Two of these hang a camera gimbal from the rails of a drone, one in front and one behind. The rails are 10 mm round tubes at 60 mm centres, running fore and aft. A push-in plug with a 13 mm head closes each rail's front end and keeps the hooks from sliding off. With these two plugs pulled, the user slides the gimbal on and off there by hand; in flight the plugs are in, and it mustn't rattle.

The gimbal's top plate is 1.5 mm thick and its upper face lies 15 mm below the rails' axes. At each end it offers a strip 8 mm wide, crossing between the rails, with two 2.4 mm holes 9 mm either side of the middle. The holes are 3.5 mm from the strip's inner edge, and beyond that edge is an opening we need to keep free. Gimbal and camera weigh 0.28 kg. In a 3 g landing, let one part take the lot: 8 N. Yearly need is 4,000.

Sliding without rattle calls for a light spring grip, so I mould the carrier in PA6, with a hook at each end bored to 9.8 mm for the 10 mm rail. The hooks open outward, with a 9.1 mm mouth. As the rails stay 60 mm apart, neither hook can slip off sideways, and the open side lets it spring over a slightly large tube.

The body is a flat profile, 4 mm thick, rising from a 26 mm foot on the strip to the hooks. Its outline lies in one plane, so the mould parts simply across the thickness. Four 2.4 mm holes core the sloping arms.

Two bosses, 5.6 mm across, stand over the plate's holes. Their 1.8 mm pilots are 6 mm deep, and 2.2 x 6.5 mm tapping screws bite 5 mm into them through the plate. At 5.6 mm the bosses stay on the strip, 0.7 mm short of the opening. One slide forms both pilots.

The part in build123d (millimetres):

```python
"""Rail carrier. The rails run along z, and +y is up."""

from build123d import *

ROD_D = 10
TAPPER_PILOT = 1.8
RAIL_PITCH = 60
CARRIER_T = 4
CARRIER_DROP = 15
CARRIER_SCREW_X = 9
CARRIER_OUTLINE = [(13, -CARRIER_DROP), (13, -13), (24, -6.8), (33, -6.8), (33, -5.4), (31.8, -4.6),
                   (31.8, 4.6), (35.5, 5.6), (35.5, 6.8), (24.5, 6.8), (3, -11)]
CARRIER_HOLES, CARRIER_HOLE_D = [(22, 0.5), (17.5, -4.5)], 2.4
CARRIER_BOSS_D, CARRIER_BOSS_L, CARRIER_PILOT_L, HOOK_GRIP = 5.6, 6.5, 6, 0.2
ON_END = (Align.CENTER, Align.CENTER, Align.MIN)


def across_y(points):
    """Half an outline and its mirror image in the y axis."""
    return points + [(-x, y) for x, y in reversed(points)]


with BuildPart() as carrier:
    with BuildSketch():
        Polygon(*across_y(CARRIER_OUTLINE), align=None)
        with GridLocations(RAIL_PITCH, 0, 2, 1):
            Circle((ROD_D - HOOK_GRIP) / 2, mode=Mode.SUBTRACT)
        with Locations(*across_y(CARRIER_HOLES)):
            Circle(CARRIER_HOLE_D / 2, mode=Mode.SUBTRACT)
    extrude(amount=CARRIER_T / 2, both=True)
    with Locations(*[Plane((x, -CARRIER_DROP, 0), z_dir=(0, 1, 0)) for x in (-CARRIER_SCREW_X, CARRIER_SCREW_X)]):
        Cylinder(CARRIER_BOSS_D / 2, CARRIER_BOSS_L, align=ON_END)
        Cylinder(TAPPER_PILOT / 2, CARRIER_PILOT_L, align=ON_END, mode=Mode.SUBTRACT)

result = carrier.part
```
